The camera of our glass printer slides on two rods; this part carries them on a linear guide. Datum: the centre of the guide carriage's face; x away from the guide, z up.

- The carriage is 34 high and 57 long, with M4 threads on a 26 mm square, 5 deep.
- Behind it, at x = -28, lies a flat plate from z = -55 to 25. An M6 x 45 hand screw locks the carriage by pressing on it.
- The rods are 10 mm, along x, at y = ±10 and z = 100. They run in plastic bushes 10 x 12 x 8.
- The rods are 356 long, with 18 mm fixed in the camera's block. At least 250 mm must slide.
- A cap, 20 x 56 x 6, pinches both rods from above by two M4 x 16 thumb screws, 42 apart and 3 mm off its centreline.

The camera weighs 8.4 N and hangs up to 360 mm out on the plate's side. Six a year.

The rods lie 100 mm above the guide, so the saddle is an upright plate with a block on top. I mill both from one piece of 6061-T6. The face on the carriage and the rod bores can then be cut from the same side, which keeps the rods square to the guide.

The block is 62 mm long. With 338 mm of free rod that leaves 276 mm to slide. Two 12 mm bores run through it, with a bush at each end.

A pocket across the top, 22 wide, exposes the rods. Its floor lies 2 mm below their crowns, so the cap presses on the rods and not on the block. Beside them are M4 threads, 9 deep.

The upright is 60 x 12. The camera's moment of 8.4 N x 360 mm = 3 N m stresses it by about 2 MPa; the thickness serves stiffness and sunk screw heads. The M6 lock thread sits at z = -28, below the carriage.

The model, in OpenSCAD:

```openscad
// Camera saddle. The origin lies 100 above the brief's datum, level with the rods' axes.

$fn = 96;
eps = 0.01;

DOWN = [180, 0, 0];
LEFT = [0, -90, 0];
RIGHT = [0, 90, 0];

// M4 screws
screw = 4;
pitch = 0.7;
tap_drill = 3.3;
clearance = 4.5;
counterbore = 8;

guide_tap = 13;
guide_z = 1040;
rod_z = 1140;
rod_dy = 10;
saddle_ends = [-29, 33];
cap_dx = 14;
cap_screw = 21;
lock_at = [12, -10, -128];
bush_d = 12;

width = 60;
plate = 12;
cap_seat = 3;
top = 10;


// A box across the saddle's width, between two x and two z.
module block(xs, zs, w = width) {
    translate([xs[0], -w / 2, zs[0]])
        cube([xs[1] - xs[0], w, zs[1] - zs[0]]);
}

// A cutter that starts just outside the face at z = 0 and runs along +z.
module hole(d, depth) {
    translate([0, 0, -eps])
        cylinder(d = d, h = depth + eps);
}

// Blind thread, drilled two and a half pitches deeper.
module tapped(depth) {
    hole(screw, depth);
    hole(tap_drill, depth + 2.5 * pitch);
}

module counterbored(depth) {
    hole(clearance, depth);
    hole(counterbore, screw + 0.5);
}


difference() {
    union() {
        block(saddle_ends, [-12, top]);
        block([0, plate], [lock_at[2] - 9, 0]);
    }

    block([cap_dx - 11, cap_dx + 11], [cap_seat, top + eps], width + 2 * eps);

    for (y = [-rod_dy, rod_dy])
        translate([saddle_ends[0], y, 0])
            rotate(RIGHT)
                hole(bush_d, saddle_ends[1] - saddle_ends[0] + eps);

    for (y = [-cap_screw, cap_screw])
        translate([cap_dx + 3, y, cap_seat])
            rotate(DOWN)
                tapped(9);

    // camera block screws
    for (y = [-guide_tap, guide_tap], z = [-guide_tap, guide_tap])
        translate([plate, y, guide_z - rod_z + z])
            rotate(LEFT)
                counterbored(plate + eps);

    translate(lock_at)
        rotate(LEFT)
            hole(6, plate + eps);
}
```
